- Friction ring of a motor's holding brake, pinched between a fixed steel plate and a steel armature.
- Sits on the rim of a steel disc: 47 mm diameter, 2 mm thick, twelve round notches 3 mm wide in its edge. The disc slides freely on a hub.
- Plate to closed armature: 5.6 mm, within 0.025 mm, because this size sets the brake's air gap.
- Clamping force 208 N; at least 2 N m must be held by the two faces together.
- Three 8 mm spacers stand round it on a 60 mm circle. The plate's hole is 33 mm.
- Dry, up to 120 °C. Mostly static, with rare emergency stops from 3000 rpm.
- 20,000 a year.

Torque grows with radius, so the ring goes as far out as the spacers allow. They reach in to 26 mm from the axis; a 51 mm outside diameter leaves 0.5 mm. With a 41 mm bore the mean radius is 23 mm. A friction-grade phenolic of 0.35 then holds 2 x 0.35 x 208 x 0.023 = 3.3 N m. Pressure is 208 / 723 = 0.29 MPa.

Two glued rings would add glue thickness to the size that matters and could peel. Instead, one ring is pressed hot round the disc from a weighed charge. The compound fills the twelve notches, so torque passes by shape as well as by adhesion.

It covers the disc's rim from both sides, 1.8 mm thick on each. Moulding can't hold the thickness closely enough, so both faces are turned afterwards to 5.6 mm.

CAD program (CadQuery, mm):

```python
"""Brake lining. stock: what each face has over its size as moulded."""

import math
import cadquery as cq

DISC_D, DISC_T, DISC_NOTCHES, DISC_NOTCH_D = 47, 2, 12, 3  # the notches in its rim key the lining
LINING_D, LINING_BORE, LINING_T = 51, 41, 5.6  # moulded round the disc's rim; centred, it clears each spacer by 0.5
DISC_Z = (LINING_T - DISC_T) / 2
SPLINE_R = 0.6


def tube(outside, bore, length):
    return cq.Workplane("XY").circle(outside / 2).circle(bore / 2).extrude(length)


def brake_disc_outline():
    return (
        cq.Sketch()
        .circle(DISC_D / 2)
        .parray(DISC_D / 2, 180 / DISC_NOTCHES, 360, DISC_NOTCHES)
        .circle(DISC_NOTCH_D / 2, mode="s")
        .reset()
        .vertices()
        .filter(lambda v: math.hypot(v.X, v.Y) > DISC_D / 2 - 0.01 and abs(v.Y) > 0.01)
        .fillet(SPLINE_R)
        .reset()
    )


stock = 0

disc = cq.Workplane("XY", origin=(0, 0, DISC_Z)).placeSketch(brake_disc_outline()).extrude(DISC_T)
lining = tube(LINING_D, LINING_BORE, LINING_T + 2 * stock).translate((0, 0, -stock)).cut(disc)

result = lining
```
